- This body joins a robot's elbow to its forearm and holds four motors. Thirty are needed a year.
- Datum: elbow axis; x forward, y to the far side, z up.
- Elbow reducer: seat at y = -7 facing the near side, pilot 196 × 45 mm, 16 M10 on 218 mm.
- Elbow motor: face at y = 100, pilot 114.3 mm, four M12 on 200 mm.
- Forearm: face at x = 258, axis at z = 225, spigot 189.76 mm in a 190 mm bore, 16 M8 on 226 mm.
- Three wrist motors: faces at x = 140, looking rearward, 90 mm from the forearm axis at 130°, 50° and -35° from y toward z. Each has a 95 mm pilot and four M8 on 130 mm.
- Between them and the forearm run spur gears up to 124 mm across, in oil.
- The lower arm's round end, radius 109 mm, turns beyond y = -40.
- Two conduit holders, each on two M6 80 mm apart: one on top at z = 394, one in front at x = 232 below the forearm.
- Elbow torque: 4,000 N m peak.

The housing is two rooms in one: a hub round the elbow axis and an oil case above and ahead of it. Grey iron suits both, since it is stiff, damps gear noise and casts round cores. Two cores form the rooms, and a sand pattern is affordable for 30 a year.

The case is 320 mm wide, with walls of about 15 mm. Its rear wall carries the three wrist motors and its front wall the forearm, whose rear bearing holds the wheels. One casting thus sets the gear centres, but for the spigot's 0.24 mm of play, which can shift them by 0.12 mm. The wrist motors' M8 threads are 18 mm deep in a 15 mm wall, and all but one open into the oil, which would leak out past dry screws. All twelve screws therefore go in with medium-strength threadlocker, which seals the threads as well; whoever changes a motor cleans them and applies it afresh. A hollow neck and a web over the lower arm's end join case and hub; the web stays outside the 109 mm radius.

At 4,000 N m each reducer screw takes 4,000/0.109/16 = 2.3 kN, well within an M10.

The seats for reducer, motors and forearm face four ways, each open to the cutter. Oil is filled and levelled through M10 ports at the rear and side. Two machined pads take conduit holders, and a lug with two M8 threads takes lifting tackle.

CAD program (FreeCAD, mm):

```python
"""Elbow housing."""

import math
import FreeCAD as App
import Part
from FreeCAD import Vector

ARM_LEAN = 14.5
FOREARM_UP = 225
PITCH = {3: 0.5, 4: 0.7, 5: 0.8, 6: 1, 8: 1.25, 10: 1.5, 12: 1.75, 16: 2, 20: 2.5}
TAP_DRILL = {3: 2.5, 4: 3.3, 5: 4.2, 6: 5, 8: 6.8, 10: 8.5, 12: 10.2, 16: 14, 20: 17.5}
SPOT = {3: 6.5, 4: 8, 5: 10, 6: 11, 8: 15, 10: 18, 12: 20, 16: 26, 20: 34}
LEAD_IN = 0.6
STOCK = 4  # on the machined faces of castings
DRAFT = 1.5
MARK_D = 3.5  # a pair of witness marks across each axis of the arm lines up at its zero, within one turn of the encoder
BIG_SERVO = dict(side=180, pilot=114.3, circle=200, m=12)
MID_SERVO = dict(side=110, pilot=95, circle=130, m=8)
ELBOW_GEAR = dict(od=238, circle=218, n=16, m=10, body=196, back=45)
MOTOR_Y = 100
ELBOW_R, ELBOW_RIM, ELBOW_SEAT_Y = 108, (120, 18), -7  # hub; radius and end of the rim that takes the reducer
CASE_X, CASE_HALF, CASE_Z, CASE_WALL = (140, 240), 160, (72, 394), 12
FOREARM_X = 258
FOREARM_SPIGOT = (190, 6)
WRIST_MODULE = 2
WRIST_TEETH = (30, 60)
WRIST_MOTOR_R = WRIST_MODULE * sum(WRIST_TEETH) / 2
WRIST_MOTOR_ANGLES = {"roll": 130, "pitch": 50, "flange": -35}  # round the forearm, from +y toward +z
CASE_PORT_Z, CASE_LEVEL, OIL_PLUG = 364, (190, 156, 240), 10  # the gears' oil is filled and drained at the rear, and stands at the side plug when the forearm is level
HOLDER_PAD_CORE = dict(x=211, z=4, y=(6, 31))  # the lower conduit holder's pad is cored out from the neck, clear of its threads
ELBOW_OUTLET = (-104, 52, 0)  # grease out of the elbow
HOLDER_SCREWS = 80  # between the two screws of a conduit holder
CASE_LUG = dict(at=(190, 205), long=62, high=24, out=164, screws=36)  # two threads for lifting tackle
CASE_BEAD, WEB_RECESS = (150, 228, 263, 269), dict(at=(142, 94), d=42, floor=113)  # a bead across the case's near side; a round recess in the web under it
FOREARM_CIRCLE = 226
FOREARM_N = 16
X, Y, Z = Vector(1, 0, 0), Vector(0, 1, 0), Vector(0, 0, 1)
HERE = App.Placement()


def at(origin, z=Z, x=None):
    """A place with its z along z, and its x along x."""
    z = Vector(z)
    x = x or (Y if abs(z.x) > 0.9 else X)
    return App.Placement(Vector(origin), App.Rotation(x, z.cross(x), z, "ZXY"))


def pos(x, y=0, z=0):
    return App.Placement(Vector(x, y, z), App.Rotation())


def moved(solid, place):
    return solid.transformed(place.toMatrix())


SIDE = at((0, 0, 0), -Y)  # sketches in x and z; their z points to the near side
FRONT = at((0, 0, 0), X)  # sketches in y and z


def polar(r, angle):
    return r * math.cos(math.radians(angle)), r * math.sin(math.radians(angle))


def ring(d, n):
    """n points on a circle, half a step off the x axis."""
    return [polar(d / 2, 180 / n + 360 * k / n) for k in range(n)]


def shape(*corners):
    """A sketch through corners (x, y) or (x, y, radius)."""
    runs = []
    for k, corner in enumerate(corners):
        here = Vector(*corner[:2])
        a, b = [(Vector(*corners[(k + step) % len(corners)][:2]) - here).normalize() for step in (-1, 1)]
        half, r = a.getAngle(b) / 2, corner[2] if len(corner) > 2 else 0
        if r:
            middle = here + (a + b).normalize() * (r / math.sin(half) - r)
            runs.append([here + a * (r / math.tan(half)), middle, here + b * (r / math.tan(half))])
        else:
            runs.append([here])
    edges = []
    for run, after in zip(runs, runs[1:] + runs[:1]):
        if len(run) > 1:
            edges.append(Part.Arc(*run).toShape())
        if (after[0] - run[-1]).Length > 1e-6:
            edges.append(Part.LineSegment(run[-1], after[0]).toShape())
    return Part.Face(Part.Wire(edges))


def box(x0, x1, y0, y1, r=0):
    return shape((x0, y0, r), (x1, y0, r), (x1, y1, r), (x0, y1, r))


def disc(d, x=0, y=0):
    return Part.Face(Part.Wire([Part.makeCircle(d / 2, Vector(x, y, 0))]))


def belted(*circles):
    """The sketch that a belt encloses when it runs anticlockwise round circles (x, y, r); a negative r presses it in."""
    ends = []
    for (x0, y0, r0), (x1, y1, r1) in zip(circles, circles[1:] + circles[:1]):
        turn = math.degrees(math.atan2(y1 - y0, x1 - x0) - math.acos((r0 - r1) / math.hypot(x1 - x0, y1 - y0)))
        ends.append((turn, Vector(x0, y0, 0) + Vector(*polar(r0, turn)), Vector(x1, y1, 0) + Vector(*polar(r1, turn))))
    edges = []
    for (x, y, r), (before, _, start), (after, end, onward) in zip(circles, ends[-1:] + ends, ends):
        sweep = (after - before) % 360 if r > 0 else -((before - after) % 360)
        middle = Vector(x, y, 0) + Vector(*polar(r, before + sweep / 2))
        edges += [Part.Arc(start, middle, end).toShape(), Part.LineSegment(end, onward).toShape()]
    return Part.Face(Part.Wire(edges))


def slab(sketch, z0, z1):
    return sketch.translated(Vector(0, 0, z0)).extrude(Vector(0, 0, z1 - z0))


def rod(d, z0, z1):
    return Part.makeCylinder(d / 2, z1 - z0, Vector(0, 0, z0))


def spun(*profile):
    """Corners (radius, z) or (radius, z, blend), revolved about z."""
    return moved(shape(*profile), SIDE).revolve(Vector(0, 0, 0), Z, 360)


def drawn_in(sketch, by, z):
    """The outline of a convex sketch with rounded corners, drawn in all round and set at height z."""
    edges = []
    for e in sketch.OuterWire.OrderedEdges:
        if isinstance(e.Curve, Part.Circle):
            edges.append(e.scaled(1 - by / e.Curve.Radius, e.Curve.Center))
        else:
            a, b = [v.Point for v in e.Vertexes]
            inward = Z.cross(b - a).normalize()
            if inward.dot(sketch.CenterOfMass - a) < 0:
                inward = -inward
            edges.append(e.translated(inward * by))
    return Part.Wire(edges).translated(Vector(0, 0, z))


def drafted(sketch, parting, *ends, edge=0, draft=DRAFT):
    """A sketch on the parting, drawn out to one end or to both, with draft and a rounded edge."""
    halves = []
    for end in ends:
        inset = abs(end - parting) * math.tan(math.radians(draft))
        half = Part.makeLoft([drawn_in(sketch, 0, parting), drawn_in(sketch, inset, end)], True, True)
        if edge:
            half = half.makeFillet(edge, max(half.Faces, key=lambda face: abs(face.CenterOfMass.z - parting)).Edges)
        halves.append(half)
    return halves[0].fuse(halves[1:]) if halves[1:] else halves[0]


def roof(reach, high=30, draft=1):
    """Takes draft off a flat face at z = 0 that the parting crosses along x."""
    fall = reach * math.tan(math.radians(draft))
    return moved(slab(shape((-reach, -fall), (0, 0), (reach, -fall), (reach, high), (-reach, high)), -reach, reach), FRONT)


def seat(d, depth):
    """A bore with a lead-in."""
    return spun((0, -depth), (d / 2, -depth), (d / 2, -LEAD_IN), (d / 2 + LEAD_IN, 0), (0, 0))


def drilled(points, d, depth):
    """Blind holes that end in the drill's point."""
    hole = spun((0, 0), (0, -depth - 0.3 * d), (d / 2, -depth), (d / 2, 0))
    return [hole.translated(Vector(*p)) for p in points]


def tapped(points, m, depth):
    """Blind threads, drilled three pitches deeper."""
    r, end = TAP_DRILL[m] / 2, -depth - 3 * PITCH[m]
    hole = spun((0, 0), (0, end - 0.6 * r), (r, end), (r, -depth), (m / 2, -depth), (m / 2, 0))
    return [hole.translated(Vector(*p)) for p in points]


def greased(points, depth):
    """Ports for M6 grease nipples, on a spot face at z = 0."""
    hole = spun((0, -depth), (TAP_DRILL[6] / 2, -depth), (TAP_DRILL[6] / 2, -8), (3, -8), (3, 0), (7, 0), (7, 6), (0, 6))
    return [hole.translated(Vector(*p)) for p in points]


def earth_point(spot):
    """An M6 thread for an earth wire, under a spot face."""
    return tapped([(0, 0)], 6, 11) + [rod(spot, 0, 4)]


def witness(place):
    return moved(drilled([(0, 0)], MARK_D, 6)[0], place * pos(0, 0, 3))


def outward(r, angle, z):
    """A place on a cylinder about z, facing out."""
    return at((*polar(r, angle), z), (*polar(1, angle), 0), Z)


def cut(part, place, *tools):
    return part.cut([moved(tool, place) for tool in tools])


def join(part, place, *solids):
    return part.fuse([moved(solid, place) for solid in solids])


def reducer_seat(gear, thread):
    """Face, pilot bore and threads that take a reducer's flange."""
    return [rod(gear["od"] + 4, 0, STOCK + 4), seat(gear["body"], gear["back"] + 2), *tapped(ring(gear["circle"], gear["n"]), gear["m"], thread)]


def servo_seat(servo, depth, thread):
    half = servo["side"] / 2 + 2
    return [slab(box(-half, half, -half, half, 16), 0, STOCK + 4), seat(servo["pilot"], depth), *tapped(ring(servo["circle"], 4), servo["m"], thread)]


ELBOW_SEAT = at((0, ELBOW_SEAT_Y, 0), -Y)
ELBOW_MOTOR_SEAT = at((0, MOTOR_Y, 0), Y)
FOREARM_SEAT = at((FOREARM_X, 0, FOREARM_UP), X)
WRIST_MOTORS = {name: polar(WRIST_MOTOR_R, angle) for name, angle in WRIST_MOTOR_ANGLES.items()}
WRIST_MOTOR_SEATS = {name: at((CASE_X[0], y, FOREARM_UP + z), -X) for name, (y, z) in WRIST_MOTORS.items()}
CASE_HOLDERS = [at((188, 0, CASE_Z[1])), at((232, 20, 42), X)]
CASE_PORT_SEAT = at((CASE_X[0] - STOCK, 0, CASE_PORT_Z), -X)
ELBOW_OUTLET_SEAT, OIL_PORTS = at(ELBOW_OUTLET, -X), [CASE_PORT_SEAT, at(CASE_LEVEL, Y)]
ELBOW_EARTH, EARTH_SPOT = at((210, 50, 12), Y), 36
HOLDER_HOLES = [(0, -HOLDER_SCREWS / 2), (0, HOLDER_SCREWS / 2)]


def case_outline(inset=0):
    low, high, half = CASE_Z[0] + inset, CASE_Z[1] - inset, CASE_HALF - inset
    side = [(half - 48, low + 4, 60 - inset), (half - 2, 190, 160), (half, high - 5, 118 - inset)]
    return shape((0, low, 600), *side, (0, high, 600), *[(-y, z, r) for y, z, r in side[::-1]])


def elbow_body():
    rear, front = CASE_X[0] - STOCK - 2, CASE_X[1] + 1
    case = slab(case_outline(), rear, front)
    body = moved(case.makeFillet(12, [e for e in case.Edges if e.BoundBox.ZLength < 0.1]), FRONT)
    body = cut(body, at((rear + 0.2, 0, FOREARM_UP), -X, Z), roof(250))
    body = cut(body, at((front - 0.2, 0, FOREARM_UP), X, Z), roof(250))
    body = join(body, FOREARM_SEAT, spun((0, -30), (140, -30), (140, -21, 3), (131, -14, 8), (129, STOCK + 2), (0, STOCK + 2)))
    body = cut(body, FOREARM_SEAT * at((0, 0, STOCK + 1.8), Z, Y), roof(150))
    body = join(body, SIDE, drafted(belted((0, 0, ELBOW_R), (166, 48, 34), (205, 88, 24)), 0, -ELBOW_SEAT_Y + STOCK, -MOTOR_Y + 6, edge=3))  # hub and neck
    body = join(body, SIDE, drafted(disc(2 * ELBOW_RIM[0]), 0, -ELBOW_SEAT_Y + STOCK, -ELBOW_RIM[1], edge=2))
    body = join(body, SIDE, drafted(box(-95, 95, -95, 95, 42), 0, -MOTOR_Y - STOCK, edge=3))  # motor pad
    body = join(body, SIDE, drafted(shape((152, 250, 14), (58, 116, 14), (140, 56, 16), (226, 100, 20), (226, 250, 14)), 0, 118, edge=6, draft=3))  # web over the arm's hub
    body = join(body, SIDE, drafted(box(156, 220, 370, CASE_Z[1] + STOCK, 8), 0, 50, -50, edge=3))  # pad for the upper conduit holder
    long, high = CASE_LUG["long"], CASE_LUG["high"]
    body = join(body, SIDE * pos(*CASE_LUG["at"]), drafted(box(-long / 2, long / 2, -high / 2, high / 2, 8), CASE_HALF - 20, CASE_LUG["out"], edge=2, draft=3))
    body = join(body, SIDE, drafted(shape((150, -12, 8), (236, -10, 8), (236, 96, 8), (150, 96, 8)), 0, 9, -52, edge=3))
    body = join(body, SIDE, drafted(box(*CASE_BEAD, 2), CASE_HALF - 12, CASE_HALF + 1, draft=3))
    body = cut(body, SIDE, drafted(disc(WEB_RECESS["d"], *WEB_RECESS["at"]), WEB_RECESS["floor"] + 17, WEB_RECESS["floor"], draft=10))
    return body.removeSplitter()


def elbow_room():
    pilot, small = ELBOW_GEAR["body"] / 2 - STOCK, BIG_SERVO["pilot"] / 2 - STOCK
    far = ELBOW_SEAT_Y - MOTOR_Y
    return moved(spun((0, 35), (pilot - 1, 35), (pilot, ELBOW_SEAT_Y), (pilot - 1, far + 30, 10), (small, far + 22), (small - 2, far - 35), (0, far - 35)), ELBOW_SEAT)


def case_room():
    room = moved(slab(case_outline(CASE_WALL + 4), CASE_X[0] + 15, CASE_X[1] - CASE_WALL - 3), FRONT)
    room = join(room, FOREARM_SEAT, rod(FOREARM_SPIGOT[0] - 2 * STOCK, -50, 30))
    room = join(room, SIDE, slab(shape((120, -18, 6), (182, 36, 12), (205, 78, 12), (205, 112, 4), (158, 112, 4), (158, 94, 4), (88, 94, 6), (116, 48, 40)), -78, -6))  # neck and web are hollow
    pad = HOLDER_PAD_CORE
    room = join(room, SIDE, slab(box(ELBOW_RIM[0], pad["x"], pad["z"], CASE_Z[0], 10), -pad["y"][1], -pad["y"][0]))
    room = join(room, SIDE, slab(shape((86, 119, 8), (140, 82, 10), (170, 100, 6), (170, 195, 6), (140, 195, 10)), 13, 102))
    return room.removeSplitter()


elbow = elbow_body()
elbow = cut(elbow, HERE, elbow_room(), case_room())
elbow = cut(elbow, ELBOW_SEAT, *reducer_seat(ELBOW_GEAR, 16))
elbow = cut(elbow, ELBOW_MOTOR_SEAT, slab(box(-110, 110, -110, 110), 0, STOCK), *servo_seat(BIG_SERVO, 30, 22))
elbow = cut(elbow, FOREARM_SEAT, rod(280, 0, 10), seat(FOREARM_SPIGOT[0], 36), *tapped(ring(FOREARM_CIRCLE, FOREARM_N), 8, 18))
for place in WRIST_MOTOR_SEATS.values():
    elbow = cut(elbow, place, *servo_seat(MID_SERVO, 17, 18))  # all but one of these threads open into the oil; threadlocker seals their screws
elbow = cut(elbow, ELBOW_OUTLET_SEAT, *greased([(0, 0)], 24))
for place in OIL_PORTS:
    elbow = cut(elbow, place, rod(SPOT[OIL_PLUG], 0, 6), rod(OIL_PLUG, -12, 0), rod(TAP_DRILL[OIL_PLUG], -24, 0))
elbow = cut(elbow, ELBOW_EARTH, *earth_point(EARTH_SPOT))
elbow = cut(elbow, SIDE * pos(*CASE_LUG["at"], CASE_LUG["out"]), *tapped([(way * CASE_LUG["screws"] / 2, 0) for way in (-1, 1)], 8, 11))
elbow = cut(elbow, SIDE, witness(outward(ELBOW_RIM[0], 90 + ARM_LEAN, -6)))
for place in CASE_HOLDERS:
    elbow = cut(elbow, place, slab(box(-45, 45, -50, 50, 12), 0, 14), *tapped(HOLDER_HOLES, 6, 11))

result = elbow.removeSplitter()
Part.show(result)
```
